In a model-type rotor head, the blades' common spindle floats in two rubber rings, one in each end of the hub. Something must keep each ring in its seat and set the distance to the first blade bearing.

All positions are along the spindle from its middle:

- spindle 9.99 mm across;
- rubber ring with a 10 mm bore and a 3 mm cord, in a seat 15.2 mm across that runs from 16 to 19 mm;
- ball bearing 10 × 19 × 5 with its face at 21 mm. Its inner ring, up to 12.9 mm across, stays with the spindle. The outer ring, from 13.3 mm, turns with the blade grip.

The rubber should be squeezed lightly along the spindle, by about 0.2 mm. The spindle rocks about 1 degree each way in the rubber. Blade pull goes elsewhere, but the rubber carries the rotor's lift and its torque, 11.6 N m and at peak 13.5 N m. Sixty pieces a year, used outdoors.

Two faces with different neighbours make this a stepped ring. It is turned from brass C360, which cuts cleanly at this size and doesn't rust against the spindle.

- **Length:** 2.2 mm, from the bearing at 21 mm to 18.8 mm. It enters the seat by 0.2 mm and squeezes the rubber by that much.
- **Rubber side:** 14 mm across and 1.4 mm thick, so it covers the middle of the cord. It has 0.6 mm of room all round in the seat. One degree of rocking moves it 18.8 × 0.017 = 0.3 mm, which alone doesn't bring it to the hub. The torque also presses each rubber ring sideways: the rings are 35 mm apart, so at peak it's 13.5 / 0.035 = 386 N. The rocking is up and down, square to that push, so after 0.05 mm of play in the bore √(0.55² − 0.32²) = 0.45 mm of room is left for it, or about 0.4 mm with a little kept for the lift. Whether the rubber is stiff enough is still to be tried on the first head: hold both blade grips, put 13.5 N m on the hub, and measure how far the shim moves sideways in its seat. If it's more than 0.4 mm, turn this side down to 13.4 mm, which gives 0.3 mm more room and still covers the middle of the cord. Then try it again, because the wider shim meets the hub before the rubber has shown all its give: up to 0.7 mm is good, and beyond that the rubber itself must be stiffer.
- **Bearing side:** 12.6 mm across for 0.8 mm. It meets only the inner ring, and the wider step stays 0.8 mm away from the turning outer ring and grip.
- **Bore:** 10.1 mm, which slides over the spindle by hand.

CAD program (FreeCAD, mm):

```python
"""Damper shim. Z = 0 is its rubber side, 18.8 mm from the spindle's middle; Z runs outward to the bearing."""

import FreeCAD as App
import Part
from FreeCAD import Vector

DAMPER_SHIM = [(14, 1.4), (12.6, 0.8)], [(10.1, 2.2)]


def stacked(steps):
    """Cylinders of (diameter, length), one after the other along Z from Z = 0."""
    cylinders, z = [], 0
    for d, length in steps:
        cylinders.append(Part.makeCylinder(d / 2, length, Vector(0, 0, z)))
        z += length
    return cylinders[0].multiFuse(cylinders[1:]) if len(cylinders) > 1 else cylinders[0]


outside, bore = DAMPER_SHIM

result = stacked(outside).cut(stacked(bore)).removeSplitter()
Part.show(result)
```
